A heat sealer's front bezel stands 19 mm higher than the sheet-metal cover behind it, and is open at the back. This part closes that opening and carries the bezel's outline back onto the cover.

- Bezel, at its rear edge: 178 mm wide, top 19 mm above the cover, upper corners of 17.5 mm radius. The two parts must not rub when the cover is slid forward into place.
- Cover: 1 mm thick, 178 mm wide and flat on top, except that its side edges bend down with a 2 mm outer radius. It has two 3.4 mm clearance holes for 2.9 mm screws, 45 mm each side of the middle and 19 mm behind the bezel's edge. Only its underside may show fixings.
- Load: hands and wiping only.
- It belongs to the case of a mains appliance with a heater inside, so it must not feed a flame. Its surface stays below 60 °C.
- Cleaned with alcohol.
- 1,500 a year.

The rounded outline and 1,500 pieces a year point to an injection moulding. Flame-retardant ABS suits the case of a heated mains appliance.

- **Form:** a hood open below, 178 mm wide, 37.7 mm deep and 19 mm high. Its upper corners have the bezel's 17.5 mm radius, so the outline runs on. The front wall closes the bezel's back and stands 0.3 mm clear of it at the foot. The screws have 0.25 mm of play each way in the cover's holes, which could leave only 0.05 mm, so the hood is pushed back while they are tightened. The side walls rest on the cover's flat with their inner 0.5 mm; outside that, the cover's bend leaves a groove up to 2 mm high.
- **Walls:** 2.5 mm, and 1.7 mm in the roof round each boss. The inner corners have 15 mm radius, which keeps the thickness even round the bend and avoids sink marks.
- **Draft:** 1 degree inside and out, and half a degree in the pilot holes. With everything open downwards, the tool needs no slides.
- **Fixing:** two 6 mm bosses run from the roof down to the cover. Screws of 2.9 mm enter from below and cut their own thread in 2.3 mm pilot holes. The bosses' walls are 2.3 mm thick at the roof, where 1.5 mm (60% of the roof) is the usual limit, so a plain roof would be likely to show a sink mark over each boss. Bosses thinned to that limit would have walls of only 1.1 mm at the foot, where the screws cut their thread. Instead, the roof's inner face is recessed by 0.8 mm over a 12 mm circle round each boss, which leaves 1.7 mm of roof there. The largest ball that fits inside the plastic where boss and roof meet is then (2.3²/4 + 1.7²) / 1.7 = 2.5 mm across, as in the rest of the roof; without the recess it would be 3.0 mm. The holes are 17.3 mm deep and stop level with the recess, so 1.7 mm of plastic remains above them and no hole shows outside.

The part in CadQuery (millimetres):

```python
"""Brow."""

import math
import cadquery as cq

THIN_WALL = 2.5
DRAFT = 1
GAP = 0.3
BOSS_D = 6
PILOT_D = 2.3
RECESS = 0.8  # thins the roof round each boss against sink marks
RECESS_D = 12
WIDTH = 178
TOP_Z = 310
BEZEL_Z = 329
BEZEL_R = 17.5
BROW_DEPTH = 38
SIDES = (-1, 1)
SCREWS = [(s * 45, BROW_DEPTH / 2) for s in SIDES]


def bosses(hollow, places, length, depth):
    """Leaves screw bosses standing in the hollow, each in a recess as deep as its hole; each place is the middle of a boss's end."""
    boss = cq.Solid.makeCone(BOSS_D / 2, BOSS_D / 2 + length * math.tan(math.radians(DRAFT)), length)
    pilot = cq.Solid.makeCone(PILOT_D / 2, PILOT_D / 2 - depth * math.tan(math.radians(DRAFT / 2)), depth)
    recess = cq.Solid.makeCone(RECESS_D / 2 + depth * math.tan(math.radians(DRAFT)), RECESS_D / 2, depth)
    spots = cq.Workplane("XY").pushPoints(places)
    return hollow.union(spots.eachpoint(recess)).cut(spots.eachpoint(boss)).union(spots.eachpoint(pilot))


def brow_form(inset):
    return (
        cq.Workplane("XY")
        .center(0, (BROW_DEPTH + GAP) / 2)
        .rect(WIDTH - 2 * inset, BROW_DEPTH - GAP - 2 * inset)
        .extrude(BEZEL_Z - TOP_Z - inset, taper=DRAFT)
        .faces(">Z").edges("|Y").fillet(BEZEL_R - inset)
        .faces(">Y").edges("not <Z").fillet(1 if inset else 2)
    )


body = brow_form(0)
hollow = bosses(brow_form(THIN_WALL), SCREWS, BEZEL_Z - TOP_Z, BEZEL_Z - TOP_Z - THIN_WALL + RECESS)

result = body.cut(hollow)
```
